Two jambs of an outside door frame need a top member that keeps them 900 mm apart and closes the gap over the door. Measure sideways from the middle of the opening, upward from its top edge, and in depth from the frame's inner face.

- The jambs are 80 mm deep. Their stops begin at 450 mm, their rebate walls at 469 mm and their backs lie at 510 mm. The rebates run 61 mm deep from the inner face.
- Each jamb has an open slot right through its width, 18.2 mm thick, centred 28 mm deep, from 19 to 60 mm up.
- The door's top lies 15 mm up and needs a 4 mm gap. The door is 56 mm thick, flush inside.
- A lip seal needs a 5 mm gap and a foot groove 4 x 6 mm, centred 7 mm up.
- The jambs are screwed to masonry and take the door's loads; the wall above carries itself.
- Rain and sun, 120 a year.

With no wall load to carry, the head has to hold the spacing and stay square, which a glued spruce bridle joint at each end does.

The section is 60 mm high and 80 mm deep, with a 19 x 61 mm rebate so that door and seal meet an unbroken frame. The seal's groove runs along the stop.

The ends are stepped to suit the jambs. The stop ends at 450 mm, where it meets theirs. The part behind it runs on to 469 mm and fills their rebates. From there an 18 mm tongue, 41 mm high, passes through to their backs at 510 mm. The shoulders set the width while the glue cures, and the tongue's two cheeks give long-grain glue faces.

Saw and router make all of it from stock timber. The outer edge over the opening is rounded to 4 mm.

CAD program (CadQuery, mm):

```python
"""Head, drawn upside down: the opening's top edge lies on z = 0 and up in the doorway is -Z.
The frame's inner face lies at y = 28, so the brief's depth is 28 - y."""

import cadquery as cq

CLEAR_W = 900
JAMB_W, FRAME_D = 60, 80  # most of the frame lies in the plaster
OVERLAP, GAP, SEAL_GAP = 15, 4, 5  # of the leaf in the rebate
FRAME_EDGE_R = 4
KERF_AT, KERF_W, KERF_D = 7, 4, 6  # groove for the seal
LEAF_T = 56
TENON_T = 18
FACE = LEAF_T / 2
REBATE, STOP_Y, FRONT_Y = OVERLAP + GAP, -FACE - SEAL_GAP, FACE - FRAME_D
UP = (True, True, False)


def frame_timber(start, end):
    """The rebated section; the face toward the opening lies on z = 0, the house toward +Y."""
    return (
        cq.Workplane("YZ", origin=(start, 0, 0))
        .moveTo(FRONT_Y, -JAMB_W)
        .lineTo(FACE, -JAMB_W)
        .lineTo(FACE, -REBATE)
        .lineTo(STOP_Y, -REBATE)
        .lineTo(STOP_Y, -KERF_AT - KERF_W / 2)
        .hLine(-KERF_D)
        .vLine(KERF_W)
        .hLine(KERF_D)
        .lineTo(STOP_Y, 0)
        .lineTo(FRONT_Y + FRAME_EDGE_R, 0)
        .tangentArcPoint((-FRAME_EDGE_R, -FRAME_EDGE_R))
        .close()
        .extrude(end - start)
    )


# runs on into the jambs' rebates
rebate_run = cq.Workplane("XY", origin=(0, (STOP_Y + FACE) / 2, -JAMB_W)).box(
    CLEAR_W + 2 * REBATE, FACE - STOP_Y, JAMB_W - REBATE, centered=UP
)
tenons = cq.Workplane("XY", origin=(0, 0, -JAMB_W)).box(
    CLEAR_W + 2 * JAMB_W, TENON_T, JAMB_W - REBATE, centered=UP
)

result = frame_timber(-CLEAR_W / 2, CLEAR_W / 2).union(rebate_run).union(tenons)
```
